This is the screw that goes into the cork, on a corkscrew that folds like a pocket knife. A flat tang joins it to the handle's rivet.

Datum: rivet centre, x toward the point, mm.
- The tang is 1.95 thick and lies between y = −2.6 and 2.6. The worm joins it between x = 8.8 and 12.8, where the tang is cut away below y = 0.2 to make room for it.
- Up to x = 12 nothing may be thicker than 1.95, because it enters a 2 mm slot.
- Folded, the handle's edge lies between y = −2.4 and −2.9 from x = 14 to 30, then falls away. The levers close over the worm, with 12.4 between their walls from x = 20 on.
- Pull: 450 N on a line through the rivet.
- Corks are 38 to 49 long. It must grip at least 25 mm with one turn still showing, must not break through the shortest cork, and turns in clockwise.
- Yearly need: 100,000.

An open helix cuts a track and leaves the cork's core whole, so I coil wire round nothing. Stainless 420 can be coiled soft, welded to the tang and then hardened with it.

The wire is 2.8 mm, the coil 8.8 mm outside with a 7.8 mm pitch, right-handed. It runs 36.8 mm from first turn to point, less than the shortest cork. With one turn showing, 29 mm grips. The last third of a turn is ground down to a point along the helix, so that the coils follow where it enters.

A coil centred on the rivet's line would reach y = −4.4 and hit the folded handle, so its axis is moved to y = 1.7. That costs strength: the pull acts 4.7 mm from the wire, and 450 N gives a nominal 490 MPa in shear. The tight curve raises this to about yield inside a bare turn, so it needs a proof pull.

The straight shank has flats 1.95 mm apart up to x = 12. A groove 0.25 mm deep runs along the coil's outside.

The model, in FreeCAD:

```python
"""Worm."""

import math

import FreeCAD as App
import Part
from FreeCAD import Vector

WIRE_D, COIL_D, PITCH, TURNS, POINT_TURNS = 2.8, 8.8, 7.8, 4.4, 0.32  # the lead-in makes up the fifth turn
COIL_R, COIL_AT = (COIL_D - WIRE_D) / 2, (23.8, 1.7)
TIP_D = 0.1
GROOVE_R, GROOVE_DEPTH = 0.5, 0.25
TANG_T = 1.95
TANG_W = 5.2
SHANK_AT, SHANK_END, GROUND_TO = (8.8, (WIRE_D - TANG_W) / 2), 14, 12
LEAD_IN = [(18.5, -1.2, -0.6), (22.5, -0.7, -2.3)]


def across_coil(turns):
    """The plane across the wire after so many turns of the right-handed coil, with x outward."""
    a = 2 * math.pi * turns
    x, y = COIL_AT
    origin = Vector(x + PITCH * turns, y + COIL_R * math.sin(a), -COIL_R * math.cos(a))
    outward = Vector(0, math.sin(a), -math.cos(a))
    normal = Vector(PITCH, 2 * math.pi * COIL_R * math.cos(a), 2 * math.pi * COIL_R * math.sin(a))
    return App.Placement(origin, App.Rotation(outward, normal.cross(outward), normal, "ZXY"))


def wire(turns, size=1):
    """The outline of the grooved wire after so many turns, scaled by size."""
    r = WIRE_D / 2
    groove_x = r - GROOVE_DEPTH + GROOVE_R
    lip_x = (groove_x**2 + r**2 - GROOVE_R**2) / (2 * groove_x)
    lip_y = math.sqrt(r**2 - lip_x**2)
    lips = Vector(size * lip_x, size * lip_y, 0), Vector(size * lip_x, -size * lip_y, 0)
    outside = Part.Arc(lips[0], Vector(-size * r, 0, 0), lips[1])
    groove = Part.Arc(lips[1], Vector(size * (r - GROOVE_DEPTH), 0, 0), lips[0])
    outline = Part.Wire([outside.toShape(), groove.toShape()])
    outline.Placement = across_coil(turns)
    return outline


start = across_coil(0)
coil = Part.makeHelix(PITCH, PITCH * TURNS, COIL_R)
coil.Placement = App.Placement(Vector(*COIL_AT, 0), App.Rotation(Vector(0, 1, 0), 90))
lead_in = Part.BSplineCurve()
lead_in.interpolate(
    Points=[Vector(SHANK_END, SHANK_AT[1], 0), *[Vector(*p) for p in LEAD_IN], start.Base],
    InitialTangent=Vector(1, 0, 0),
    FinalTangent=start.Rotation.multVec(Vector(0, 0, 1)),
)
point = Part.makeLoft(
    [wire(TURNS + POINT_TURNS * i / 8, 1 - (1 - TIP_D / WIRE_D) * i / 8) for i in range(9)],
    True, False, False, 8,
)

shank = Part.makeCylinder(WIRE_D / 2, SHANK_END - SHANK_AT[0], Vector(*SHANK_AT, 0), Vector(1, 0, 0))
ground = [
    Part.makeBox(GROUND_TO, TANG_W, TANG_T, Vector(0, SHANK_AT[1] - TANG_W / 2, side * TANG_T - TANG_T / 2))
    for side in (1, -1)
]

shank_end = Part.Wire(Part.makeCircle(WIRE_D / 2, Vector(SHANK_END, SHANK_AT[1], 0), Vector(1, 0, 0)))
result = (
    shank.cut(ground)
    .fuse(Part.Wire(lead_in.toShape()).makePipeShell([shank_end], True, False))
    .fuse(coil.makePipeShell([wire(0)], True, True))
    .fuse(point)
    .removeSplitter()
)
Part.show(result)
```
